Behind a robot's forked wrist lies a motor bay that opens forward into the fork. The opening needs a removable closure. Distances are from the wrist's bend axis, with the middle of the opening as centre.

- The wall to be closed faces forward, 103 behind the axis. Opening: 84 wide, 93 high.
- M3 threads, 7 deep, at ±30 across and ±50.75 up.
- The fork's cheeks stand 100 apart; the housing is 110 high.
- A foam gasket, 1 thick when squeezed, lies on the wall and must be pressed evenly.
- The moving wrist sweeps a radius of 97 round the axis.
- Workshop dust, spatter and oil mist; no pressure and no load but the gasket's.
- Taken off by hand tools for service. 100 a year.

From the gasket's face to the sweeping wrist there is 103 − 1 − 97 = 5 mm. A flat 2 mm sheet leaves 3 of that clear, so no fold or flange is wanted.

The plate is 98 × 110: 1 mm free at each cheek, and flush with the housing above and below. Round the opening it leaves a rim 7 wide at the sides and 8.5 at top and bottom for the gasket.

The four 3.4 holes lie in the wider top and bottom rims, where the wall has its threads. The sheet has only foam to squeeze, and 2 mm of 5052 aluminium is stiff enough over the 101.5 between the upper and lower screws.

It is laser-cut, with corners rounded to 3, then tumbled and painted. No forming tool is needed for 100 a year.

The part in CadQuery (millimetres):

```python
"""Slot cover. x runs across, y up and z forward; z = 0 is the face on the squeezed gasket, 102 behind the bend axis."""

import cadquery as cq

CLEAR = {3: 3.4, 4: 4.5, 5: 5.5, 6: 6.6, 8: 9, 10: 11, 12: 13.5}
FORK_GAP = 50
WRIST_H = 55
BAY_HALF = 46.5
SHEET_T = 2

result = (
    cq.Workplane("XY")
    .box(2 * FORK_GAP - 2, 2 * WRIST_H, SHEET_T, centered=(True, True, False))
    .edges("|Z")
    .fillet(3)
    .faces(">Z")
    .workplane(origin=(0, 0, SHEET_T))
    .rarray(60, WRIST_H + BAY_HALF, 2, 2)
    .hole(CLEAR[3])
)
```
